- The drive of a remote claw swings on this pin in a forked housing. Its angle is changed by hand and then locked by a second pin.
- Datum: the housing's middle plane, on the hinge axis.
- Housing: aluminium, outer faces at ±25 mm, walls 2 mm thick, holes reamed to 8 mm.
- Drive: two aluminium cheeks, 4 mm thick, outer faces at ±22.7 mm, holes reamed to 8 mm. Between them the axis is free.
- On one side, the locking pin's knob stands 16 mm from the axis and is 11 mm across at its foot.
- Load: 2.1 kN across the axis, with 10 kg in the claw.
- Must come out for service with simple tools.
- Outdoors, wet, -20 to 55 °C. 100 a year.

A headed pin with a clip needs no thread that could work loose as the drive swings. The shank is 7.96 mm and turns freely in the reamed holes.

The load crosses from wall to cheek on both sides, so two sections share it: 2,100 / (2 × 50.3) = 21 MPa of shear. The housing's thin walls are the tighter spot, with 2,100 / (2 × 2 × 8) = 66 MPa.

The head is 12 mm across and 1.5 mm high. At the other end, a groove 6 mm in diameter and 0.75 mm wide takes a DIN 6799 clip. It begins 50.5 mm from the head, which leaves 0.5 mm of play over the 50 mm housing, so the fork is never pinched. Only 2.5 mm of pin lies beyond that point, and the clip clears the knob.

Stainless 303 resists rain and turns cleanly. Shank, groove and chamfer come in one chucking, the head in the next.

The model, in CadQuery:

```python
"""Pivot pin, along z. The head's underside is at z = 0, on the housing's outer face; the housing's middle plane is at z = -25."""

import cadquery as cq

LEAD_IN = 0.5
END_PLAY = 0.5
PIVOT_D = 8
HOUSING_B = 50


def clip_groove(d):
    """Diameter and width of the groove for the DIN 6799 clip of a pin."""
    return d - 2, 0.75


d = PIVOT_D
grip = HOUSING_B

(groove, width), neck = clip_groove(d), -grip - END_PLAY

head = cq.Workplane("XY").circle((d + 4) / 2).extrude(1.5).faces(">Z").edges().chamfer(LEAD_IN)
shank = cq.Workplane("XY").circle((d - 0.04) / 2).extrude(neck - 2.5).faces("<Z").edges().chamfer(LEAD_IN)
clip_ring = cq.Workplane("XY", origin=(0, 0, neck)).circle(d / 2 + 1).circle(groove / 2).extrude(-width)

result = head.union(shank).cut(clip_ring)
```
